- One design, used at both ends of a mower's blade spindle: one end drives the blade bar, the other carries the belt pulley.
- Datum: the outer face of the spindle bearing.
- Bearing: inner ring 44.6 mm outside; the seal and outer ring beside it must not be touched.
- Shaft: 30 mm for 36 mm out from the datum, then M24 with a 44 x 4 mm washer and a locknut that clamps the hub to the bearing.
- Key: 8 x 7 x 25 mm, round ended, centred 19 mm out, standing 3 mm out of the shaft.
- Welded-on parts start 25 mm out: a 12 mm steel bar at one end, two 2 mm discs at the other.
- Torque: 70 Nm, with shocks.
- 1,600 a year.

The nut must clamp the hub, not the shaft's shoulder, so the hub is 38 mm long and stands 2 mm past the 36 mm seat.

A nose of 44 mm diameter, 4 mm long, presses on the inner ring alone. Behind it the body grows to 65 mm, giving a broad shoulder at 25 mm for the bar or the discs to lie against. A 50 mm spigot, 13 mm long, centres either of them, and reaches 1 mm through the thicker one for welding.

At 70 Nm the key pushes with 70 / 0.015 = 4,700 N. Over 17 mm of straight length and 3 mm of height that is 92 MPa, so mild steel will do, and it welds well.

The hub is turned from bar. Welding pulls the bore out of round, so it is reamed and the keyway broached afterwards.

The model, in CadQuery:

```python
"""Hub."""

import cadquery as cq

BEARING_BORE = 30
HUB_D, HUB_L, HUB_NOSE, HUB_BODY, HUB_SPIGOT = 65, 38, (44, 4), 25, 50
KEY_W = 8
KEY_H = 7
KEY_DEPTH = 4
HUB_KEYWAY = BEARING_BORE / 2 - KEY_DEPTH + KEY_H + 0.3

keyway = (
    cq.Workplane("XY")
    .center(HUB_KEYWAY - KEY_H / 2, 0)
    .rect(KEY_H, KEY_W)
    .extrude(HUB_L)
)

hub = (
    cq.Workplane("XY")
    .circle(HUB_NOSE[0] / 2)
    .extrude(HUB_NOSE[1])
    .faces(">Z")
    .workplane()
    .circle(HUB_D / 2)
    .extrude(HUB_BODY - HUB_NOSE[1])
    .faces(">Z")
    .workplane()
    .circle(HUB_SPIGOT / 2)
    .extrude(HUB_L - HUB_BODY)
    .faces(">Z")
    .workplane()
    .hole(BEARING_BORE)
    .cut(keyway)
)

result = hub
```
